Needed 30,000 times a year: the shaft on which a vacuum gauge's toothed sector swings through 21°. It turns in oiled 1.2 mm holes in two brass plates, each 1 mm thick and 9 mm apart inside, and must be free to move slightly endwise; the sector, 1 mm thick with a 3 mm bore, is fixed on it with its rear face 5.1 mm in front of the rear plate's inner face, and a slider behind the sector comes within 2.85 mm of the axis. Link and teeth both act on the sector, so the shaft carries no drive torque, only a side load of about 0.1 N, and its friction must stay low because it shows as an error at the pointer; the air is at -20 to 50 °C.

Friction decides the pivots. They are 1.16 mm across, with 0.04 mm of play in the plates. Running on the 2.5 mm body instead would double the radius at which friction acts.

The shoulders stand 8.6 mm apart between plates 9 mm apart, which leaves 0.4 mm of end play. Each pivot is 1.4 mm long, so it still reaches through its 1 mm plate when the shaft lies fully to the other side.

A 4 mm collar, 4.9 mm long, sets the sector's level and gives it a 0.5 mm wide shoulder to sit square on. It clears the slider by 0.85 mm. The sector's seat is 3 mm across, and the shaft in front of it only 2.5 mm, so the seat's rim stands free and can be staked over the sector.

I turn it from nickel silver bar, which makes the pivots round and true to the seat. The metal runs well in brass and is soft enough to stake.

The model, in CadQuery:

```python
"""Arbor, along z, which runs forward from the back of the gauge's case; the rear plate's inner face is at z = 21."""

import cadquery as cq

STEM_Z = 22
SEAT_Z = 30
TUBE_W = 20
TUBE_H = 4
LUG_OUT = 3.1
PLATE_GAP = 9
BEARING_D = 1.2
PIVOT_L = 1.4
RUNNING = 0.04
END_PLAY = 0.2
LEAD_IN = 0.15
SECTOR_T = 1
SECTOR_BORE = 3
ARBOR_D, ARBOR_COLLAR, ARBOR_LIP, ARBOR_LIP_H = 2.5, 4, 3.5, 0.3
TUBE_Z = STEM_Z - (TUBE_W - TUBE_H) / 2
LUG_Z = TUBE_Z + TUBE_W / 2 + LUG_OUT  # front face of the sector
SECTOR_Z = LUG_Z - SECTOR_T
REAR_Z = SEAT_Z - PLATE_GAP
REAR_SHOULDER, FRONT_SHOULDER = REAR_Z + END_PLAY, SEAT_Z - END_PLAY


def round_step(d, z0, z1):
    """A length of one diameter along z."""
    return cq.Workplane("XY", origin=(0, 0, z0)).circle(d / 2).extrude(z1 - z0)


arbor = (
    round_step(BEARING_D - RUNNING, REAR_SHOULDER - PIVOT_L, FRONT_SHOULDER + PIVOT_L)
    .faces("<Z or >Z")
    .edges()
    .chamfer(LEAD_IN)
    .union(round_step(ARBOR_COLLAR, REAR_SHOULDER, SECTOR_Z))
    .union(round_step(SECTOR_BORE, SECTOR_Z, LUG_Z))
    .union(round_step(ARBOR_LIP, LUG_Z, LUG_Z + ARBOR_LIP_H))  # staked over the sector
    .union(round_step(ARBOR_D, LUG_Z, FRONT_SHOULDER))
)

result = arbor
```
